We need a stiffener for the feet of a router's gantry uprights. Each upright is a 150 mm square steel tube with an 8 mm wall, standing on a 20 mm steel plate and welded to it all round, so a bead runs along the corner. Take the plate's top as zero. The tube rises to 227 mm, where a cap overhangs it by 8 mm.

When the gantry starts or stops, up to 1,600 N acts fore and aft on each upright, 385 mm above the plate, and it reverses. The stiffener spreads that moment into the plate. One goes in front of each tube and one behind, on the tube's centre line, all to one design. The plate runs 190 mm beyond the tube in front but only 76 mm behind. The air is dusty and dry. Four per machine at 60 machines makes 240 a year.

The moment to spread is 1,600 × 0.385 = 616 N m. Across the tube's own 150 mm that is a couple of 4.1 kN. A 60 mm foot in front and behind widens the base to 270 mm and brings it down to 2.3 kN. Sixty also fits the 76 mm of plate behind the tube, so one shape serves both places.

It is a flat piece laser-cut from S235 plate, which welds to the tube and plate without trouble, and it is painted with the upright. It stands 150 mm high, well under the cap, and slopes from 12 mm wide at the top to a 15 mm upright edge at the toe, so no weld has to end on a feather edge. The inner corner is cut off 10 × 10 mm to clear the bead. At 25 mm thick, the 50 mm that bears on the plate sees under 2 N/mm², so strength is ample.

The part in FreeCAD (millimetres):

```python
"""Gusset."""

import FreeCAD as App
import Part
from FreeCAD import Vector

GUSSET = (25, 60, 150)

t, w, h = GUSSET
corners = [(0, 10), (0, h), (-12, h), (-w, 15), (-w, 0), (-10, 0)]
outline = Part.makePolygon([Vector(-t / 2, y, z) for y, z in corners + corners[:1]])
gusset = Part.Face(outline).extrude(Vector(t, 0, 0))

result = gusset
Part.show(result)
```
